An upright panel holds the controls for a coater's evaporation current. It sits in a console that is swung open by hand, in a place 222 wide and 130 high between other panels. Measure from that place's lower left corner, seen from the front.

The frame behind has M3 threads 6 mm in from each corner, and is open from 11 mm inside the edges. The panel carries:

- at (58, 76), a 3.7 kg variable transformer, centred 80 mm behind, on three M4 screws on a 42 circle, one on top; 6 mm shaft, 58 mm dial
- at (163, 97), an ammeter, body 87.8 × 37.8
- at (58, 29) and (78, 29), an 11 mm fuse holder and a 6 mm trip button
- at (163, 29), a selector with a 10 mm bush, M3 threads 24 mm to either side, a 27 mm knob and five positions over 180°.

The snap-in units grip 3 mm. Mains is behind, so an M6 earth stud goes on the back, at (110, 40). 100 a year.

The snap-in units decide the thickness, 3.04 mm. In aluminium 5052 the panel then weighs about 0.2 kg, where steel would weigh 0.6, and the console has to be swung by hand. It is a flat laser-cut blank, coated dark once its earth stud is welded on.

It measures 221.4 × 128.8 mm, which leaves a narrow gap to its neighbours. Four 3.4 mm holes take the frame's screws.

The transformer is the real load. Its 36 N act 80 mm behind the panel, and the upper screw stands 31.5 mm above the lower two, so it is pulled with at most 36 × 80 / 31.5 = 91 N. That is light work for M4.

Two extra holes beside the selector's bush take screws that stop the switch from twisting with its knob.

The marks are engraved 0.3 mm deep and filled. They start outside the dial and the knob's base: one at 31 mm from the dial's centre, five at 15.5 mm from the selector's.

The model, in CadQuery:

```python
"""Power panel."""

import cadquery as cq

HEAVY_SHEET = 3.04
CLEAR = {2: 2.4, 3: 3.4, 4: 4.5, 5: 5.5, 6: 6.6, 8: 9, 10: 11}
WIDE = 222
UPRIGHT_ROW = 130
PANEL_GAP = 0.3
PANEL_SCREW_EDGE = 6
DIAL_AT, METER_AT, FUSE_AT, TRIP_AT, SUPPLY_SELECTOR_AT = (58, 76), (163, 97), (58, 29), (78, 29), (163, 29)
METER_SIZE = (92, 42)
VARIAC_CIRCLE = 42
SELECTOR_SCREWS = 48
TICK_DEPTH = 0.3


def front(spot):
    """A workplane on the front of the panel, centred on spot."""
    return cq.Workplane("XY", origin=(spot[0], spot[1], 0))


panel = (
    front((WIDE / 2, UPRIGHT_ROW / 2))
    .rect(WIDE - 2 * PANEL_GAP, UPRIGHT_ROW - 2 * (PANEL_GAP + 0.3))
    .extrude(-HEAVY_SHEET)
    .edges("|Z")
    .fillet(0.5)
    .rarray(WIDE - 2 * PANEL_SCREW_EDGE, UPRIGHT_ROW - 2 * PANEL_SCREW_EDGE, 2, 2)
    .hole(CLEAR[3])
)

panel = (
    panel.copyWorkplane(cq.Workplane("XY"))
    .pushPoints([DIAL_AT, SUPPLY_SELECTOR_AT])
    .hole(10.3)
    .copyWorkplane(front(DIAL_AT))
    .polarArray(VARIAC_CIRCLE / 2, 90, 360, 3)
    .hole(CLEAR[4])
    .copyWorkplane(cq.Workplane("XY"))
    .pushPoints([FUSE_AT])
    .hole(11)
    .pushPoints([TRIP_AT])
    .hole(6)
)

meter_window = (
    front(METER_AT)
    .rect(METER_SIZE[0] - 4, METER_SIZE[1] - 4)
    .extrude(-HEAVY_SHEET)
    .edges("|Z")
    .fillet(1)
)
panel = panel.cut(meter_window)

panel = (
    panel.copyWorkplane(front(SUPPLY_SELECTOR_AT))
    .polarArray(SELECTOR_SCREWS / 2, 0, 360, 2)
    .hole(CLEAR[3])
)

# The lines of the scales
dial_tick = front(DIAL_AT).center(0, 33).slot2D(4.5, 0.5, 90).extrude(-TICK_DEPTH)
selector_ticks = (
    front(SUPPLY_SELECTOR_AT)
    .polarArray(17.5, 0, 180, 5)
    .slot2D(4.5, 0.5)
    .extrude(-TICK_DEPTH)
)

result = panel.cut(dial_tick).cut(selector_ticks)
```
